This part carries the motor of a robot joint and ties the gear to the joint's outer barrel. Datum: its front face, z toward the rear.

- Gear ring: 85 mm across, seated at z = 2. Sixteen M4 screws on a 77 mm circle, the first at 0°, reach 10 mm past that seat.
- Shaft seal 32 × 4 mm at z = 2; ball bearing 37 × 7 mm at z = 7.5, fixed both ways.
- Stator 76 × 32 mm at z = 17, bonded. Its leads leave at the rear, at 90°.
- End plate at z = 51: 76 mm spigot, four M3 screws on the diagonals of an 84 mm circle.
- Barrel: seat at z = 8, 114 mm pilot, 94 mm opening behind. Eight M5 screws from the rear on a 104 mm circle, the first at 22.5°, and a 3 mm dowel on it at 195°.
- Eight more M5 screws, on a 106 mm circle midway between those, must be driven past this part from the rear.
- 204 N m of torque, 200 N m of tilt; motor heat. 1,000 a year.

Everything here shares one axis, so the part is turned, with the gear, bearing and stator seats in line. 6061-T6 carries the stator's heat outward through an 8 mm wall, to a body 92 mm across that passes the barrel's opening.

The gear ring sits in a recess 2 mm deep with 0.01 mm of play. A groove behind the bearing takes a snap ring, which holds the bearing against its shoulder.

The front flange is 8 mm thick and 113.94 mm across. Its M5 threads run right through. A tilt of 200 N m pulls the worst screw with 4 × 200 / (8 × 0.104) = 960 N. Between the threads, eight milled notches 20 mm wide let the other M5 screws and their driver past.

At the rear edge a slot 9 mm wide and 7 mm high lets the motor's leads out.

The model, in CadQuery:

```python
"""Motor housing large. Its front face, the brief's datum, lies at z = 51.5 here."""

import cadquery as cq

SEAM_GAP = 0.5
PITCH = {2: 0.4, 2.5: 0.45, 3: 0.5, 4: 0.7, 5: 0.8, 6: 1, 8: 1.25}
HEAD = {2: 3.8, 2.5: 4.5, 3: 5.5, 4: 7, 5: 8.5, 6: 10, 8: 13}
LEAD_IN = 0.4
SLIP = 0.06
GEAR_FIT = 0.01
BEARING_FIT = 0.01
DOWEL_D = 3
BALL_OD, BALL_W = 37, 7  # bearing 61805
SNAP_DEPTH = 0.5
SNAP_GROOVE_W = 1.3
SEAL_OD, SEAL_W, MOUTH_SEAL_H = 32, 4, 2.5
PILOT_H = 2
LEAD_SLOT_W, LEAD_SLOT_H, LEAD_ANGLE = 9, 7, 90

# The large joint. z runs from the barrel's mouth toward its cap.
cup_l = 34
ring_d = 85  # of the circular spline
ring_screw = (4, 50)  # thread, length
body_d = 92
bore_d = 120  # of the barrel's mouth
rim_pcd = 106
rim_screw = (5, 35)
mount_pcd = 104
mount_screw = (5, 16)
flange_t = 8
output_t = 8
sensor_t = 12
stator_d = 76
stator_l = 32

ring_pcd = ring_d - 8
plate_pcd = body_d - 8
bearing_d = bore_d - 2 * MOUTH_SEAL_H
flange_d = bearing_d - 1
z_output = sensor_t - SEAM_GAP
z_spokes = z_output - 3
z_bearing = z_spokes + ring_screw[0] + 1
z_cup = z_output + output_t
z_motor = z_cup + cup_l
z_flange = z_motor - PILOT_H
z_seat = z_flange + flange_t
z_front_ball = z_motor + SEAL_W + 1.5
z_stator = z_front_ball + BALL_W + 2.5
z_plate = z_stator + stator_l + 2


def drill(pcd, first, count, d, z, depth):
    """Cutters for like holes on a pitch circle. A negative depth goes down from z."""
    return (
        cq.Workplane("XY", origin=(0, 0, z))
        .polarArray(pcd / 2, first, 360, count)
        .circle(d / 2)
        .extrude(depth)
    )


# Turned body, with a chamfer on each proud corner
flange_r = (flange_d - SLIP) / 2
body_r = body_d / 2
ring_r = (ring_d + GEAR_FIT) / 2
seal_r = SEAL_OD / 2
ball_r = (BALL_OD - BEARING_FIT) / 2
stator_r = (stator_d + SLIP) / 2

housing = (
    cq.Workplane("XZ")
    .polyline([
        (flange_r - LEAD_IN, z_flange),
        (flange_r, z_flange + LEAD_IN),
        (flange_r, z_seat - LEAD_IN),
        (flange_r - LEAD_IN, z_seat),
        (body_r, z_seat),
        (body_r, z_plate - LEAD_IN),
        (body_r - LEAD_IN, z_plate),
        (stator_r + LEAD_IN, z_plate),
        (stator_r, z_plate - LEAD_IN),
        (stator_r, z_stator),
        (ball_r + LEAD_IN, z_stator),
        (ball_r, z_stator - LEAD_IN),
        (ball_r, z_front_ball),
        (seal_r + LEAD_IN, z_front_ball),
        (seal_r, z_front_ball - LEAD_IN),
        (seal_r, z_motor + LEAD_IN),
        (seal_r + LEAD_IN, z_motor),
        (ring_r, z_motor),
        (ring_r, z_flange + LEAD_IN),
        (ring_r + LEAD_IN, z_flange),
    ])
    .close()
    .revolve(360, (0, 0, 0), (0, 1, 0))
)

# With the shaft's, its snap ring makes the front bearing the fixed one.
bore_groove = (
    cq.Workplane("XY", origin=(0, 0, z_front_ball + BALL_W))
    .circle(BALL_OD / 2 + SNAP_DEPTH)
    .extrude(SNAP_GROOVE_W)
)

# They let the sensor's rim screws and their driver past the flange.
driver_notches = (
    cq.Workplane("XY", origin=(0, 0, z_flange))
    .polarArray(body_d / 2 + 10.1, 0, 360, 8)
    .rect(20, round(HEAD[rim_screw[0]] + rim_pcd / 9))
    .extrude(flange_t)
    .edges("|Z")
    .fillet(3.2)
)

lead_slot = (
    cq.Workplane("XY", origin=(0, 0, z_plate - LEAD_SLOT_H))
    .polarArray(plate_pcd / 2, LEAD_ANGLE, 360, 1)
    .slot2D(12 + LEAD_SLOT_W, LEAD_SLOT_W)
    .extrude(LEAD_SLOT_H)
)

housing = housing.cut(bore_groove).cut(driver_notches).cut(lead_slot)

# Tapped holes for the ring screws, each with its deeper tap drill
size, length = ring_screw
ring_depth = z_bearing + length - z_motor + 1.2
housing = (
    housing
    .cut(drill(ring_pcd, 0, 16, size, z_motor, ring_depth))
    .cut(drill(ring_pcd, 0, 16, size - PITCH[size], z_motor, ring_depth + 3 * PITCH[size]))
)

# Mount screws and dowel, through the flange
housing = (
    housing
    .cut(drill(mount_pcd, 22.5, 8, mount_screw[0], z_flange, flange_t + 0.5))
    .cut(drill(mount_pcd, 195, 1, DOWEL_D, z_flange, flange_t + 0.5))
)

# Tapped holes for the end plate
housing = (
    housing
    .cut(drill(plate_pcd, 45, 4, 3, z_plate, -8))
    .cut(drill(plate_pcd, 45, 4, 3 - PITCH[3], z_plate, -(8 + 3 * PITCH[3])))
)

result = housing
```
